Two lead batteries of 31 kg each stand side by side in a shallow tray on the platform's floor plate. The tray stops them from sliding; I need a part that stops them from lifting or tipping.

Together they measure 344 mm across and 330 mm along. Their tops are 223 mm above the floor plate, but battery heights scatter by a few millimetres, so a 12 mm foam pad goes on top and should be squeezed by a third. The tray is 356 mm wide outside. Covered terminals stand on the tops, with their inner edges 118 mm from the middle of the length.

M8 threads in the floor plate are at ±206 mm from the centre, across the batteries. A fitter should get the batteries out by undoing these alone. Six a year.

Two screws, one on each side, suggest a bridge over both batteries: a hat section of S235, 40 mm wide and 3 mm thick, laser-cut and folded four times.

It crosses at the middle of the length. Its edges are 20 mm from the centre, so 98 mm remains to the nearest terminal cover, and the steel stays well away from live parts.

The legs are 358 mm apart inside, 1 mm clear of the tray on each side. The underside of the top is 231 mm above the floor plate. That leaves 8 mm over the batteries, which squeezes the 12 mm pad by the third asked for. The foam takes up the scatter in height, so the feet always sit flat on the plate.

Each foot has a 9 mm hole at 206 mm, far enough from the leg for a socket head. Zinc plating covers the cut edges.

CAD program (FreeCAD, mm):

```python
"""Battery strap. Holds both batteries down"""

import math

import FreeCAD as App
import Part
from FreeCAD import Vector

SKIN = 8
SHEET = 6
THIN = 3
BEND_R = {THIN: 3, SHEET: 8, SKIN: 12}
CLEAR = {4: 4.5, 5: 5.5, 6: 6.6, 8: 9, 10: 11, 12: 13.5, 16: 17.5}  # ISO 273 medium
BATTERY = (330, 172, 220)
STRAP_W = 40
STRAP_FOOT = 45
STRAP_PAD_GAP = 8


def bore(shape, d, start, end, places=((0, 0),)):
    return shape.cut([Part.makeCylinder(d / 2, end - start, Vector(a, b, start)) for a, b in places])


def opposed(x, y):
    return [(x, y), (-x, -y)]


def folded(points, t):
    """The section of a bent sheet, from the corners of its middle line."""
    points = [Vector(x, 0, z) for x, z in points]
    ways = [(q - p).normalize() for p, q in zip(points, points[1:])]
    normals = [Vector(-w.z, 0, w.x) for w in ways]
    r = BEND_R[t] + t / 2
    sides, starts, ends = [], [], []
    for offset in (t / 2, -t / 2):
        side = []
        last = points[0] + normals[0] * offset
        starts.append(last)
        for i in range(1, len(points) - 1):
            a, b = ways[i - 1], ways[i]
            half = a.getAngle(b) / 2
            setback = r * math.tan(half)
            inward = (b - a).normalize()
            centre = points[i] + inward * (r / math.cos(half))
            p = points[i] - a * setback + normals[i - 1] * offset
            q = points[i] + b * setback + normals[i] * offset
            middle = centre - inward * (p - centre).Length
            side.append(Part.LineSegment(last, p).toShape())
            side.append(Part.Arc(p, middle, q).toShape())
            last = q
        end = points[-1] + normals[-1] * offset
        side.append(Part.LineSegment(last, end).toShape())
        ends.append(end)
        sides.append(side)
    start_edge = Part.LineSegment(*starts).toShape()
    end_edge = Part.LineSegment(*ends).toShape()
    return Part.Face(Part.Wire(sides[0] + [end_edge] + sides[1][::-1] + [start_edge]))


STRAP_IN = BATTERY[1] + 2 * THIN + 1
STRAP_HALF = STRAP_IN + STRAP_FOOT - 18

t = THIN / 2
x, z = STRAP_IN + t, BATTERY[2] + THIN + STRAP_PAD_GAP + t
section = folded([(-x - STRAP_FOOT, t), (-x, t), (-x, z), (x, z), (x, t), (x + STRAP_FOOT, t)], THIN)
part = section.translated(Vector(0, -STRAP_W / 2, 0)).extrude(Vector(0, STRAP_W, 0))
part = bore(part, CLEAR[8], 0, THIN, opposed(STRAP_HALF, 0))

result = part
Part.show(result)
```
